- Two of these, joined face to face, form the water rotor that powers a pool cleaner.
- Datum: the joint plane and the axis of a 4 mm stainless pin, on which the rotor turns.
- Chamber: 83 mm across, side walls 24 mm from the joint. Round the pin each wall has a 16.6 mm opening, out to 28.4 mm. The pin bows by up to 0.3 mm.
- Jet: 1.58 L/s at 2 m/s, 24.5 to 41 mm from the axis. The water must leave on the far side.
- Each end drives a module 1, 20° gear that starts 28.8 mm from the joint: 36 teeth at 24 mm centres on one side, 30 teeth at 21 mm on the other, both with shift −0.3. On the 30-tooth side the next part begins at 35 mm: a loose gear on the same pin, with 0.9 mm of room to slide outward. On the other side a fixed wall stands at 35.2 mm.
- 300 rpm; 0.10 N m stalled.
- Sandy water, no grease.
- 200,000 a year.

One moulding that serves both ends needs only one tool, so each half carries its own pinion and half of every blade. Acetal suits teeth and bearing alike in water.

The disc is 80 mm across, 1.5 mm clear of the chamber. Eight blades reach from 24 to 39.7 mm radius, where the jet is. They stop there so that the water can cross the open middle and leave. They are 1.4 mm thick at the joint and thicken toward the disc, for draft.

A 15 mm neck passes the wall with about 0.8 mm all round, more than the pin bows. A collar beside it limits end play to 0.4 mm each way. The 12-tooth pinion ends at 34.5 mm. At full end play it reaches 34.9 mm: 0.1 mm short of the loose gear's place and 0.3 mm short of the fixed wall. If it ended at 34.7 mm, it would reach 35.1 mm, push the loose gear out by 0.1 mm and leave only 0.1 mm to the wall. The loose gear can still drift in against the pinion, but has room to give way. The 4.25 mm bore is 9.1 mm long; behind it the neck is hollow.

Two posts with spigots and two sockets alternate at 28.5 mm radius, so identical halves centre each other. Four small screws join them.

The part in build123d (millimetres):

```python
"""Turbine half. Two of these are screwed together face to face. The vanes stop short of the middle, so that the water passes through the rotor."""

import math
from functools import cache
from build123d import *

DRAFT = 0.6
SMALL_PILOT_D = 2.3
SMALL_CLEAR_D = 3.3
MODULE, SHIFT, BACKLASH = 1, 0.3, 0.2
PINION = 12
BORE_D = 4.25
TURBINE_D, TURBINE_W, BLADES, BLADE_ROOT_R, NECK_D = 80, 45, 8, 24, 15
ROTOR_SCREW_R, ROTOR_SEAT = 28.5, 3.6
CHAMBER_X = 24
NECK_X = 27.4
GEAR_X = 28.8
GEAR_W = 6


def polar(centre, radius, angle):
    return centre[0] + radius * math.cos(math.radians(angle)), centre[1] + radius * math.sin(math.radians(angle))


def peg(d, start, end, draft=DRAFT):
    """A round boss or hole: d across at start, and wider by its draft toward end."""
    start, end = Vector(start), Vector(end)
    length, plane = (end - start).length, Plane(start, z_dir=end - start)
    return Solid.make_cone(d / 2, d / 2 + length * math.tan(math.radians(draft)), length, plane) if draft else Solid.make_cylinder(d / 2, length, plane)


def post(d, z0, z1, at=(0, 0), draft=DRAFT):
    return peg(d, (*at, z0), (*at, z1), draft)


def rib(x0, x1, y0, y1, z0, z1, draft=DRAFT):
    """An upright wall or pocket: its size holds at z0, and it widens by its draft toward z1."""
    (x0, x1), (y0, y1) = sorted((x0, x1)), sorted((y0, y1))
    grow = abs(z1 - z0) * math.tan(math.radians(draft))
    return Solid.make_loft([Wire.make_polygon([(x0 - g, y0 - g, z), (x1 + g, y0 - g, z), (x1 + g, y1 + g, z), (x0 - g, y1 + g, z)]) for g, z in ((0, z0), (grow, z1))], ruled=True)


def turned(outline):
    """A body of revolution about z from points (radius, z)."""
    return Solid.revolve(Face(Wire.make_polygon([(r, 0, z) for r, z in outline])), 360, Axis.Z)


@cache
def teeth(count, shift, inner=False):
    """Outline of an involute gear with a tooth on +x; inner: the room inside a ring gear."""
    pitch_r, pressure = MODULE * count / 2, math.radians(20)
    base = pitch_r * math.cos(pressure)
    root, tip = (pitch_r + MODULE * (shift + k) for k in ((-0.9, 1.25) if inner else (-1.25, 1)))
    thick = MODULE * (math.pi / 2 + 2 * shift * math.tan(pressure)) + (BACKLASH if inner else -BACKLASH) / 2

    def flank(r, k, side):
        roll = math.acos(min(base / r, 1))
        half = thick / (2 * pitch_r) + math.tan(pressure) - pressure - math.tan(roll) + roll
        return Vector(r * math.cos(2 * math.pi * k / count + side * half), r * math.sin(2 * math.pi * k / count + side * half))

    foot, edges = max(root, base), []
    waist = (foot + tip) / 2
    for k in range(count):
        edges.append(Edge.make_three_point_arc(*(flank(r, k, -1) for r in (foot, waist, tip))))
        edges.append(Edge.make_line(flank(tip, k, -1), flank(tip, k, 1)))
        edges.append(Edge.make_three_point_arc(*(flank(r, k, 1) for r in (tip, waist, foot))))
        gap = [flank(foot, k, 1), *([flank(root, k, 1), flank(root, k + 1, -1)] if foot > root + 0.05 else []), flank(foot, k + 1, -1)]
        edges += [Edge.make_line(a, b) for a, b in zip(gap, gap[1:])]
    return Face(Wire(edges))


def toothed(count, shift, z0, z1):
    return Solid.extrude(teeth(count, shift), (0, 0, z1 - z0)).moved(Location((0, 0, z0)))


def bore(d, z0, z1, lead=0.4):
    """A bearing bore with a lead-in at both ends."""
    return turned([(0, z0), (d / 2 + lead, z0), (d / 2, z0 + lead), (d / 2, z1 - lead), (d / 2 + lead, z1), (0, z1)])


ROTOR_WELLS, ROTOR_POSTS = ([polar((0, 0), ROTOR_SCREW_R, first + 180 * k) for k in range(2)] for first in (45, 135))

half, end, thrust = TURBINE_W / 2, GEAR_X + GEAR_W - 0.3, CHAMBER_X - 0.4  # the pinion ends 0.5 short of the next gear's place, more than the end play
with BuildPart() as rotor:
    add(turned([(5.2, half - 2), (TURBINE_D / 2, half - 2), (TURBINE_D / 2, half), (10.5, half), (10, thrust), (NECK_D / 2 + 0.1, thrust), (NECK_D / 2, NECK_X), (0, NECK_X), (0, NECK_X - 2), (5, NECK_X - 2)]))
    blade = rib(BLADE_ROOT_R, TURBINE_D / 2 - 0.3, -0.7, 0.7, 0, half - 2)
    with PolarLocations(0, BLADES):
        add(blade)
    add(toothed(PINION, SHIFT, NECK_X, end))
    add(bore(BORE_D, NECK_X - 2, end), mode=Mode.SUBTRACT)
    for at in ROTOR_WELLS:  # a well for the screw's head, and a socket for the other half's post
        add(post(9, 0, half - 2, at))
        add([post(6.1, ROTOR_SEAT, half, at), post(SMALL_CLEAR_D, 0, ROTOR_SEAT, at, 0), post(5.3, 0, 1.6, at, 0)], mode=Mode.SUBTRACT)
    for at in ROTOR_POSTS:
        add([post(6.4, 0, half - 2, at), post(5.1, -1.6, 0, at, 0)])
        add([post(SMALL_PILOT_D - 0.1, 8, -1.6, at), post(3, 10, half, at)], mode=Mode.SUBTRACT)

result = rotor.part
```
